Design the shaft that centres a small motor's outer rotor in its fixed base. The rotor's torque goes straight to the load, not through this part. Heights run from the mounting face.
- Two ball bearings, 4 mm bore, at 0.1–4.1 and 25–29. Their inner rings must slide on during assembly, as the shaft enters from above; a 4.4 mm guide bore in the base leads it from one bearing to the other.
- Rotor hub: a 4 mm H7 bore from 29.6 to 37.35, narrowing to 3.8 over the last 0.5, to be a press fit. An M2 screw in it, at 35.4, ends 1.6 from the axis.
- A 0.3 mm washer under the lower ring, then a bought clip 0.4 thick for a 3.4 mm groove, resting at −0.6.
- The bracket's 7 mm hole leaves 3 mm of depth below the face.
- 14 N sideways at height 40; up to 13 N on the clip.
- 10,000 a year.

One nominal diameter has to slide in the bearings and grip in the hub. I grind two sizes: 3.995 mm through the bearings, and 4.02 mm from height 30.1 up, clear of the upper ring. The last millimetre tapers to start the press.

The side load bends the shaft most at the upper bearing: 14 × 13 = 182 N mm, or 29 MPa in 4 mm, so strength is no problem. The fits matter more. I use 420 stainless, turned, hardened and then ground, so that the journals keep their size when the rings slide over them, and the exposed stub does not rust.

A flat 3 mm long, 1.6 mm from the axis, meets the screw and backs up the press fit. The clip's groove is 0.5 mm wide, with its lower wall at −0.6. The stub ends at −1.3, well inside the bracket, and its 0.3 mm chamfer finds the lower bearing.

The model, in build123d:

```python
"""Shaft."""

from build123d import *

BODY_L = 40
BASE_H = 10.8
RUNNING_GAP = 0.4
SLEEVE_L = 19.6
SLEEVE_Z = BASE_H + RUNNING_GAP
SEAM_Z = SLEEVE_Z + SLEEVE_L
CAP_H = BODY_L - SEAM_Z
LEAD_IN = 0.3
BEARING_BORE = 4
BEARING_SINK = 0.1  # under the mounting face, so that the host's plate never bears on the ring
SPRING_FITTED = 0.6
TUBE_H = 29
HUB_Z = TUBE_H + SPRING_FITTED
HUB_BORE = 4  # reamed H7
HUB_DEPTH = 7.75
RADIAL_Z = SEAM_Z + CAP_H / 2
STUB = 1.3
SHAFT_D = BEARING_BORE - 0.005  # 4 g5, slides in the inner rings
SHAFT_PRESS_D = HUB_BORE + 0.02
SHAFT_PRESS_Z = HUB_Z + 0.5  # clear of the inner ring
SHAFT_END_Z = HUB_Z + HUB_DEPTH
SHAFT_CHAMFER = 0.3  # finds the lower bearing from the guide
SHAFT_TAPER_L = 1  # lead-in of the press fit
FLAT_X, FLAT_L = 1.6, 3  # under the set screw
WASHER_T = 0.3
CLIP_T = 0.4
GROOVE_D, GROOVE_W = 3.4, 0.5
WASHER_Z = BEARING_SINK - WASHER_T
GROOVE_Z = WASHER_Z - CLIP_T

journal, press, groove = SHAFT_D / 2, SHAFT_PRESS_D / 2, GROOVE_D / 2
with BuildPart() as shaft:
    with BuildSketch(Plane.XZ):
        Polygon(
            (0, -STUB), (journal - SHAFT_CHAMFER, -STUB), (journal, SHAFT_CHAMFER - STUB),
            (journal, GROOVE_Z), (groove, GROOVE_Z), (groove, GROOVE_Z + GROOVE_W), (journal, GROOVE_Z + GROOVE_W),
            (journal, SHAFT_PRESS_Z), (press, SHAFT_PRESS_Z), (press, SHAFT_END_Z - SHAFT_TAPER_L), (press - LEAD_IN, SHAFT_END_Z), (0, SHAFT_END_Z),
            align=None,
        )
    revolve(axis=Axis.Z)
    # Flat for the set screw
    with Locations((FLAT_X, 0, RADIAL_Z)):
        Box(SHAFT_D, SHAFT_D, FLAT_L, align=(Align.MIN, Align.CENTER, Align.CENTER), mode=Mode.SUBTRACT)

result = shaft.part
```
